In the shoulder of a robot arm, one ring a joint and 100 a year, this piece is the bearing that locates an aluminium hub in radius, thrust and tilt at up to 60°/s, under 750 N of radial load and about 190 N on either face. The housing has a recess 136 mm across and 5 mm deep round a 108 mm chamber, with six M4 threads on a 124 mm circle, unevenly spaced at 45, 90, 150, 210, 270 and 315° from the direction of the worm (the program's X). From the recess's floor, the hub's 104 mm flange ends 0.05 mm below, its 91.82 mm journal passes through, and a disc 146 mm across turns with it 6.05 mm above.

The ring has to run on its bore and both faces without upkeep, so it is acetal, turned from tube. It is 6 mm thick between flanges 6.1 mm apart, which gives 0.05 mm of play on each face.

The 92 mm bore has 0.18 mm of play on the journal. Between its chamfers 5 mm bears: 750 / (92 × 5) = 1.6 MPa, at only 0.05 m/s. If half of the inner face carries 190 N, it sees about 0.25 MPa.

Only an inner land, out to 113 mm, stands at full height. Outside it the ring is 1 mm lower, level with the housing, so the disc never touches the six countersunk screws. Their heads end 1 mm outside the land. The rim is 135.92 mm, a close fit that centres the ring in its recess.

The part in CadQuery (millimetres):

```python
"""Slide ring 50."""

import math
import cadquery as cq

LEAD_IN = 0.5
PILOT_PLAY = 0.04  # off a spigot's diameter; twice as much comes off the diameter of this ring's rim
CLEAR = {2: 2.2, 3: 3.4, 4: 4.5, 5: 5.5, 6: 6.6}
COUNTERSINK = 2.24  # ISO 10642 head, in screw diameters

RING_THICK, RING_PROUD = 6, 1  # slide ring; only its inner land stands proud and runs

guard = 113  # the far side of the chamber, where the cables lie
ring = 136  # slide ring: outside, bore, screws
journal = 92
ring_circle = 124
ring_screw = 4
ring_angles = (45, 90, 150, 210, 270, 315)


def circle(d, angles):
    return [(d / 2 * math.cos(math.radians(a)), d / 2 * math.sin(math.radians(a))) for a in angles]


bore, land, rim, relief = journal / 2, guard / 2, (ring - 2 * PILOT_PLAY) / 2, RING_THICK - RING_PROUD

result = (
    cq.Workplane("XZ")
    .polyline([
        (bore, LEAD_IN),
        (bore + LEAD_IN, 0),
        (rim - LEAD_IN, 0),
        (rim, LEAD_IN),
        (rim, relief - 0.3),
        (rim - 0.3, relief),
        (land, relief),
        (land, RING_THICK - 0.3),
        (land - 0.3, RING_THICK),
        (bore + LEAD_IN, RING_THICK),
        (bore, RING_THICK - LEAD_IN),
    ])
    .close()
    .revolve(360, (0, 0, 0), (0, 1, 0))
    .copyWorkplane(cq.Workplane("XY", origin=(0, 0, relief)))
    .pushPoints(circle(ring_circle, ring_angles))
    .cskHole(CLEAR[ring_screw], COUNTERSINK * ring_screw, 90)
)
```
